This rod links the lift's crank to a twin lever on a cross shaft. It pushes whenever a rack is raised or held: 7.6 kN at full payload, 12 kN at the drive's limit.

Its two pins are parallel to the shaft and 144 mm apart. Each end takes a bought spherical plain bearing, 20 × 35 × 20, with an outer ring 12 mm wide, as the welded parts may be slightly out of line. Both bearings share one middle plane. The lever's two plates stand 20 mm apart, so the rod has to fit between them with some play for tilt. On the crank's side, a web face lies 13 mm from that middle plane.

It works inside a covered but dusty chassis and should need no grease. Quantity: 1,000 a year.

Strength in the shank is no problem: 12 kN on 22 × 18 mm is 30 MPa, and the rod is far too short to buckle. The bearings decide the shape.

I make it 18 thick, which leaves 1 mm on each side between the lever plates and 4 to the crank's web. The eyes are 48 across, so 6.5 mm of steel stands round a 35 mm seat. Each outer ring is pressed in against a 3 mm shoulder, and a snap ring in a groove holds it on the other side. That puts the 12 mm ring exactly in the middle of the rod.

The blank is laser-cut from S355 and faced to thickness. Both seats, with shoulders and grooves, are cut in one set-up, so that they stay parallel and 144 apart. Radii of 15 lead from shank to eye. Zinc keeps rust off.

The model, in build123d:

```python
"""Connecting rod. Its ball joints take up what the welded parts are out of line. One face lies on z = 0, so the bearings' middle plane is z = 9."""

from collections import namedtuple
from build123d import *

Bearing = namedtuple("Bearing", "bore ball seat ring width neck shoulder groove")
BALL_JOINT = Bearing(20, 29, 35, 12, 20, 25, 31, 36.2)
SEAT_PRESS = 0.02
WIDE_GROOVE = 1.6
SHAFT_Y = (-98, 272)
LINK_EYE_R = 19
LINK_L = 80
CONROD_L, CONROD_T, CONROD_EYE_R = 144, 18, 24
LEAD_IN = 0.5  # at the mouth of a seat


def sharp_corners(face):
    corners = []
    for vertex in face.vertices():
        a, b = [edge.tangent_at(Vector(vertex)) for edge in face.edges() if vertex in edge.vertices()]
        if abs(a.dot(b)) < 0.99:
            corners.append(vertex)
    return corners


def turned(points):
    """A section of (radius, z) points, swung about z."""
    with BuildPart() as body:
        with BuildSketch(Plane.XZ):
            Polygon(*points, align=None)
        revolve(axis=Axis.Z)
    return body.part


def bearing_seat(bearing, deep, through):
    """To be subtracted: the outer ring is pressed down from z = 0 onto a shoulder so deep, and a snap ring holds it there."""
    seat, groove, top = (bearing.seat - SEAT_PRESS) / 2, bearing.groove / 2, bearing.ring - deep
    return turned([(0, 0), (seat + LEAD_IN, 0), (seat, -LEAD_IN), (seat, top + WIDE_GROOVE), (groove, top + WIDE_GROOVE), (groove, top), (seat, top), (seat, -deep),
                   (bearing.shoulder / 2, -deep), (bearing.shoulder / 2, -through), (0, -through)])


TIE_L = SHAFT_Y[1] - SHAFT_Y[0]
RODS = {"lift link": (LINK_L, 24), "tie rod": (TIE_L, 18), "connecting rod": (CONROD_L, 22)}  # between centres, width of the shank


def rod_flat(length, width, eye=LINK_EYE_R):
    with BuildSketch() as flat:
        with Locations((0, 0), (length, 0)):
            Circle(eye)
        Rectangle(length, width, align=(Align.MIN, Align.CENTER))
        fillet(sharp_corners(flat.face()), 15)
    return flat.sketch


with BuildPart() as rod:
    extrude(rod_flat(*RODS["connecting rod"], CONROD_EYE_R), CONROD_T, dir=(0, 0, 1))
    with Locations((0, 0, CONROD_T), (CONROD_L, 0, CONROD_T)):
        add(bearing_seat(BALL_JOINT, (CONROD_T + BALL_JOINT.ring) / 2, CONROD_T), mode=Mode.SUBTRACT)

result = rod.part
```
